We need the camera mast of a toy Mars rover: a dummy twin-lens head on a thin post that folds back by hand. Heights are from its pivot.

1. The pivot is a fixed bar, 2.6 mm across, between two cheeks 8.8 mm apart. It lies 8 mm above the deck.
2. In front of the pivot, from 1.8 to at least 3.8 mm, a fixed wall rises to 3.7 mm below it. The mast must stop against this wall at about 10 degrees forward.
3. Folded back, the head comes to rest on a cover that begins 41 mm behind the pivot, flush with the deck. From 45 mm on, the cover has panels 0.4 mm higher. The rover's wings then fold over the head: 44 mm behind the pivot and 16 mm to its left, they leave 11.6 mm above the deck, and a quarter of a millimetre more for each millimetre toward the middle.
4. It stays at any angle between, by friction alone.
5. The head's middle should be about 40 mm up, and its top no more than 60 mm.
6. A child snaps it on without tools. Slides in the mould are to be avoided.
7. 100,000 a year, for indoor play.

Head, post and foot are one ABS moulding, made lying flat with the parting through the post. The detail then draws forward or back, and no slide is needed.

The foot is 8.6 mm wide and holds two jaws, open to the front, moulded 0.16 mm closer than the bar. That grip is the friction: I estimate 6 mN·m, against about 3.5 g × 40 mm = 1.4 mN·m with the mast lying level. A small lip snaps over the bar, and is formed through a window behind it.

A toe under the jaws reaches 4.2 mm forward and lands on the wall at 10 degrees. The foot's underside is cut off 3.1 mm below the pivot.

The post is 4 mm across, thickened to 5.9 mm for part of its height and hollowed there from behind. The 9.2 mm barrel of the head is cored from behind too, and the hoods from the front, to avoid sink marks. The top is 54.3 mm up. Folded back, the shelf under the hoods reaches 10.9 mm above the deck, 0.7 mm short of the wings. The lens reaches 11.7 mm, but nearer the middle, where they leave over 13 mm.

The model, in CadQuery:

```python
"""Camera mast. Foot, mast and camera head in one moulding, cored from front and back. The foot's jaws snap over the base's bar."""

from math import radians, tan
import cadquery as cq

SIDES = (1, -1)  # the rover's left is +x, its nose points to -y
WALL = 1.5
DRAFT = 1
SHUT_OFF = 3  # the lean of an edge along which the mould's halves shut on each other
GRIP, LIP = 0.16, 0.22  # sprung jaws are drawn as moulded, this much closer than their pin; one has a lip that stands out so far
HINGE_D = 2.6
LUG_TOP = 1.8
LUG_HALF = 2.5
LUG_SEAT = 1.9
LIP_Z = 0.95
LUG_SLOT = 1.8
LIP_INSET = 0.25  # a lip ends short of its seats, since the window under it widens downward
TIP_WEB = 1.1
MAST_D = 4
DRUM_R = 3.7
DRUM_X = 4.3
TOE_Y = -4.2
TOE_Z = -3.1
BARREL_Z, BARREL_R, BARREL_X, RINGS = 40.3, 4.6, 14.6, (-11.4, 0, 11.4)
SHELF_Z, SHELF_X, SHELF_Y = (44.2, 46.2), 16.3, 5.2
LENS_X, WINDOW_X = 6, -5.4
HOODS = [(0, 14.2, 54.3, -4.3, 2), *((s * 12.2, 6.3, 52, -2.9, 1.1) for s in SIDES)]  # x, width, top, front, radius
HOOD_BACK, HOOD_RIBS = 4.3, (-4, 0, 4)
COLLAR_D = 5.9
COLLAR_Z = (8.3, 18.8)


def prism(axis, start, end, outline, r=0, draft=0, corners=None):
    """An outline with corners of radius r, extruded along an axis; it narrows toward the end by the draft. Its coordinates are the other two, in the order x, y, z."""
    plane, origin = {"x": ("YZ", (start, 0, 0)), "y": ("XZ", (0, start, 0)), "z": ("XY", (0, 0, start))}[axis]
    sketch = cq.Sketch().polygon([*outline, outline[0]])
    if r:
        sketch = sketch.vertices(corners).fillet(r)
    length = start - end if axis == "y" else end - start  # the normal of XZ is -y
    return cq.Workplane(plane, origin=origin).placeSketch(sketch).extrude(length, taper=draft)


def turned(axis, at, profile):
    """A profile of (radius, place along the axis), revolved about that axis through the point at."""
    u, v = at
    plane, origin = {"x": ("YX", (0, u, v)), "y": ("XY", (u, 0, v)), "z": ("XZ", (u, v, 0))}[axis]
    return cq.Workplane(plane, origin=origin).polyline(profile).close().revolve(360, (0, 0), (0, 1))


def peg(axis, start, end, at, d, draft=0, lead=0):
    """A round peg or hole, d across at its start, with a lead-in chamfer at its end."""
    tip, back = d / 2 - abs(end - start) * tan(radians(draft)), lead if end > start else -lead
    return turned(axis, at, [(0, start), (d / 2, start), *([(tip, end - back)] if lead else []), (tip - lead, end), (0, end)])


def drum(x0, x1, at, r):
    """A cylinder along x whose ends are coned for draft."""
    lean = r * tan(radians(2))
    return turned("x", at, [(0, x0), (r, x0 + lean), (r, x1 - lean), (0, x1)])


def rect(u0, u1, v0, v1):
    return [(u0, v0), (u1, v0), (u1, v1), (u0, v1)]


def pad(u, v, w, h):
    return rect(u - w / 2, u + w / 2, v - h / 2, v + h / 2)


def both(half):
    """A symmetric outline from its +x half."""
    return [*half, *((-u, v) for u, v in half[::-1])]


def window_outline(y0, y1, foot):
    """A lip's window from the side, (y, z): its ends lean, since the mould shuts there."""
    lean = (LIP_Z - foot) * tan(radians(SHUT_OFF))
    return [(y0 - lean, foot), (y1 + lean, foot), (y1, LIP_Z), (y0, LIP_Z)]


def window_shaft(y0, y1, foot):
    """The way up through a lug for the steel that forms a lip."""
    r, grow = (HINGE_D - GRIP) / 2, (-2 - foot) * tan(radians(DRAFT))
    return prism("x", -LUG_HALF, LUG_HALF, window_outline(y0, y1, foot)).intersect(
        prism("y", y0 - 1, y1 + 1, both([(r + grow, foot), (r, -2), (r, 0)]))
    )


def hinge_trough(length, foot, web):
    """What is cut from a lug: seats that grip the pin, a window with a lip that snaps over it, and a slot that lets both walls spring."""
    r, half = (HINGE_D - GRIP) / 2, length / 2 + 0.1
    mouth = [(r, LUG_TOP - 0.6), (r + 0.15, LUG_TOP)]
    y1 = length / 2 - LUG_SEAT - LIP_INSET
    y0 = -y1
    lip = [(r, -2), *mouth, (-r - 0.15, LUG_TOP), (LIP - r, LIP_Z + 0.1), (LIP - r, LIP_Z - 0.15), (-r, LIP_Z - 0.15), (-r, -2)]
    return (
        peg("y", -half, half, (0, 0), HINGE_D)
        .intersect(prism("y", -half, half, rect(-r, r, -HINGE_D, 0)))
        .union(prism("y", -half, y0, both([(r, 0), *mouth])))
        .union(prism("y", y1, half, both([(r, 0), *mouth])))
        .union(prism("y", y0, y1, lip))
        .union(window_shaft(y0, y1, foot))
        .union(prism("y", -half, half, both([(LUG_SLOT / 2 - 0.08, foot + web), (LUG_SLOT / 2, 0)]), r=0.5))
    )


MAST_JAWS = cq.Location(cq.Plane((0, 0, 0), (0, 0, 1), (0, -1, 0)))  # turns the trough, which is drawn open at the top, to open to the front

shelf_bottom, shelf_top = SHELF_Z
barrel, r, (low, high) = (0, BARREL_Z), MAST_D / 2, COLLAR_Z

part = (
    drum(-DRUM_X, DRUM_X, (0, 0), DRUM_R)
    .cut(prism("x", -DRUM_X, DRUM_X, [(0, TOE_Z), (DRUM_R, TOE_Z + 0.06), (DRUM_R, -DRUM_R), (-DRUM_R, -DRUM_R), (-DRUM_R, TOE_Z + 0.06)]))
    .union(prism("y", 0, TOE_Y, rect(-DRUM_X + 0.2, DRUM_X - 0.2, TOE_Z, -1), draft=DRAFT))  # the toe stops the mast just past upright
    .union(turned("z", (0, 0), [(0, 2), (r, 2), (r, low), (COLLAR_D / 2, low + 0.4), (COLLAR_D / 2, high - 0.4), (r, high), (r, BARREL_Z - 3), (0, BARREL_Z - 3)]))
    .union(prism("z", 32, BARREL_Z - 3.2, both([(1.7, -2.2), (3.4, 0), (1.7, 2.2)])))
    .cut(hinge_trough(2 * DRUM_X, -DRUM_R, TIP_WEB).val().moved(MAST_JAWS))
    .cut(prism("x", -DRUM_X, DRUM_X, [(y, z) for z, y in both([(HINGE_D / 2 + 0.07, -LUG_TOP), (HINGE_D / 2 + 0.35, TOE_Y)])]))
    .cut(prism("y", 3, -0.8, rect(-1.1, 1.1, low + WALL, high - WALL), r=0.8, draft=DRAFT))
)

part = part.union(drum(-BARREL_X, BARREL_X, barrel, BARREL_R))
for x in RINGS:
    part = part.union(turned("x", barrel, [(4, x - 0.8), (BARREL_R + 0.55, x - 0.6), (BARREL_R + 0.55, x + 0.6), (4, x + 0.8)]))
part = (
    part.union(peg("x", BARREL_X - 1, BARREL_X + 1.5, barrel, 4.4, lead=0.3))
    .union(peg("y", 0, -5.6, (LENS_X, BARREL_Z), 7, DRAFT, lead=0.2))
    .cut(turned("y", (LENS_X, BARREL_Z), [(0, -5.7), (2.5, -5.7), (2.4, -4.4), (1.6, -4.9), (0, -5.1)]))
    .cut(prism("y", -5, -3.5, pad(WINDOW_X, BARREL_Z, 4.4, 4.2), draft=DRAFT))
)
conduit_x, conduit_z, bend = -BARREL_X - 0.1, BARREL_Z - BARREL_R - 0.35, 1.2
conduit = (
    cq.Workplane("XZ")
    .moveTo(conduit_x, BARREL_Z)
    .lineTo(conduit_x, conduit_z + bend)
    .tangentArcPoint((conduit_x + bend, conduit_z), relative=False)
    .lineTo(-2, conduit_z)
)
part = part.union(cq.Workplane("XY", origin=(conduit_x, 0, BARREL_Z)).circle(0.7).sweep(conduit))

for end in (-SHELF_Y, SHELF_Y):  # drafted both ways from the parting at y = 0
    part = part.union(prism("y", 0, end, rect(-SHELF_X, SHELF_X, shelf_bottom, shelf_top), 0.3, DRAFT))
for x, width, top, front, corner in HOODS:
    hood = rect(x - width / 2, x + width / 2, shelf_top - 1, top)
    for end in (front, HOOD_BACK):
        part = part.union(prism("y", 0, end, hood, corner, DRAFT, corners=">Y"))
    window = rect(x - width / 2 + 1, x + width / 2 - 1, shelf_top + 0.05, top - 1)
    part = part.cut(prism("y", front, 3, window, corner - 0.7, DRAFT, corners=">Y"))
part = part.union(peg("y", 3, 2.2, (0, 50), 3, lead=0.3))
for x in HOOD_RIBS:  # on the back of the middle hood
    part = part.union(prism("y", HOOD_BACK, HOOD_BACK + 0.6, rect(x - 0.6, x + 0.6, shelf_top - 0.5, 52.5)))
for x0, x1 in ((-12.6, -0.6), (0.6, 12.6)):
    part = part.cut(prism("y", SHELF_Y + 0.1, -2, rect(x0, x1, BARREL_Z - 2.7, BARREL_Z + 2.9), r=0.6, draft=DRAFT))  # cores the barrel

result = part
```
